We need the hub for a reach truck's load wheel, 400 a year. Measure outward from the leg's face. Two sealed 6308-2RS bearings (40 x 90 x 23) sit on a fixed axle, starting at 14 and 57 mm. A polyurethane tyre on a steel band, 209.7 mm bore before pressing, covers 4 to 104 mm.

A brake sits inside the wheel. Its fixed housing is 180 mm across and ends at 50 mm. Its rotor has a 108.3 mm bore, ends at 56 mm and has three M8 threads on a 63 mm radius. A cap, 145 mm across, has a 5 mm flange that must finish flush at 104 mm; its three M5 screws are on a 61 mm radius, 60° from the rotor's.

Worst wheel load is 20 kN at the tyre's middle, brake torque 300 Nm, speed about 175 rpm. Floors get washed.

The hub joins tyre, bearings and brake, so nearly every surface is round. I turn it from S355 hollow bar in two set-ups and paint it.

The rim is 210 mm across, which gives the tyre band 0.3 mm of grip. The bearings press into seats of 89.98 mm against a 20 mm wide shoulder between them. The outer bearing takes (54 - 25.5) / 43 of the load, about 13.3 kN.

A ring pocket from 108 to 184 mm diameter, 56 mm deep from the leg's face, clears the brake housing by 2 mm all round. It leaves a 13 mm rim and a 9 mm wall round the inner bearing. The rotor centres on that wall and seats on the pocket's floor. Its three M8 screws are countersunk from the front, so the cap lies flat over them. At 300 Nm each carries 300 / 0.063 / 3 = 1.6 kN. The cap's recess is 146 mm wide and 5 mm deep, with M5 threads 12 mm deep.

CAD program (build123d, mm):

```python
"""Wheel hub."""

import math
from build123d import *

HALF = 570  # half the width
WHEEL_W = 100
HUB_R = 105
CAP_R = 73
WEB_T = 15
LEG_Y = 451  # inner face of a leg's web
POCKET_R = (54, 92)
POCKET_Z = 56
BEARING_6308 = (40, 90, 23)
PITCH = {3: 0.5, 4: 0.7, 5: 0.8, 6: 1, 8: 1.25, 10: 1.5, 12: 1.75, 16: 2, 18: 1.5, 19: 1, 20: 1.5, 30: 1.5}
CLEAR = {3: 3.4, 4: 4.5, 5: 5.5, 6: 6.6, 8: 9, 10: 11, 12: 13.5, 16: 17.5}
CUT = Mode.SUBTRACT


def course(points, closed=False):
    """A wire through the corners (u, v[, radius]), with an arc at each one that has a radius."""
    edges, first, last = [], None, None
    for k, p in enumerate(points):
        start = end = here = Vector(p[:2])
        if len(p) > 2:
            a, b = ((Vector(q[:2]) - here).normalized() for q in (points[k - 1], points[(k + 1) % len(points)]))
            reach = p[2] / math.tan(math.radians(a.get_angle(b)) / 2)
            start, end = here + a * reach, here + b * reach
        if k and (start - last).length > 1e-6:
            edges.append(Edge.make_line(last, start))
        if len(p) > 2:
            edges.append(Edge.make_tangent_arc(start, -a, end))
        first, last = first if k else start, end
    if closed and (first - last).length > 1e-6:
        edges.append(Edge.make_line(last, first))
    return Wire(edges)


def area(points):
    clockwise = sum(p[0] * q[1] - p[1] * q[0] for p, q in zip(points, points[1:] + points[:1])) < 0
    return Face(course(points[::-1] if clockwise else points, True))


def box(u0, u1, v0, v1, radius=0):
    """Corners of a rectangle, clockwise."""
    return [(u, v, radius)[: 3 if radius else 2] for u, v in ((u0, v0), (u0, v1), (u1, v1), (u1, v0))]


def ring(radius, count, start=0, about=(0, 0)):
    turns = [math.radians(start + 360 * k / count) for k in range(count)]
    return [(about[0] + radius * math.cos(a), about[1] + radius * math.sin(a)) for a in turns]


def rod(d, a, b, mode=Mode.ADD):
    a, b = Vector(a), Vector(b)
    add(Solid.make_cylinder(d / 2, (b - a).length, Plane(a, z_dir=b - a)), mode=mode)


def posts(d, points, z0, z1, mode=Mode.ADD):
    add([Solid.make_cylinder(d / 2, z1 - z0, Plane((x, y, z0))) for x, y in points], mode=mode)


def taps(d, points, z0, z1, frame=Location()):
    """Threads (d, mouth, end) along z of a frame."""
    return [(d, (frame * Pos(x, y, z0)).position, (frame * Pos(x, y, z1)).position) for x, y in points]


def tap(threads):
    """Tapped holes, their core hole three pitches deeper."""
    for d, a, b in threads:
        rod(d, a, b, CUT)
        rod(round(d - PITCH[d] + 0.01, 1), b, b + (b - a).normalized() * 3 * PITCH[d], CUT)


def countersink(d, points, z, way=1):
    """Seats for ISO 10642 heads in the face at z, which looks along way."""
    add([Solid.make_cone(1.12 * d, 0, 1.12 * d, Plane((x, y, z), z_dir=(0, 0, -way))) for x, y in points], mode=CUT)


def turned(points):
    """The half section (radius, z) of a round piece, to revolve about z."""
    return Plane.XZ * area(points)


CAP_SCREWS = ring(61, 3, 90)
ROTOR_BOLTS = ring(63, 3, 30)
HUB_Z = HALF - WHEEL_W - LEG_Y - WEB_T
HUB_FACE = HUB_Z + WHEEL_W
HUB_BEARINGS = (14, 57)
CAP_T = 5


def hub_section():
    seat, a, b = BEARING_6308[1] / 2 - 0.012, HUB_BEARINGS[0] + BEARING_6308[2], HUB_BEARINGS[1]
    rim = [(HUB_R - 1, HUB_Z), (HUB_R, HUB_Z + 1), (HUB_R, HUB_FACE - 1), (HUB_R - 1, HUB_FACE)]
    front = [(CAP_R, HUB_FACE), (CAP_R, HUB_FACE - CAP_T), (seat + 1, HUB_FACE - CAP_T), (seat, HUB_FACE - CAP_T - 1)]
    back = [(seat, 13), (seat + 1, 12), (POCKET_R[1], 12), (POCKET_R[1], HUB_Z + 1), (POCKET_R[1] + 1, HUB_Z)]
    return turned([*rim, *front, (seat, b), (40, b), (40, a), (seat, a), *back])


with BuildPart() as p:
    revolve(hub_section())
    revolve(turned(box(*POCKET_R, 0, POCKET_Z)), mode=CUT)  # room for the brake
    posts(CLEAR[8], ROTOR_BOLTS, POCKET_Z, HUB_FACE - CAP_T, CUT)
    countersink(8, ROTOR_BOLTS, HUB_FACE - CAP_T)
    tap(taps(5, CAP_SCREWS, HUB_FACE - CAP_T, HUB_FACE - CAP_T - 12))

result = p.part
```
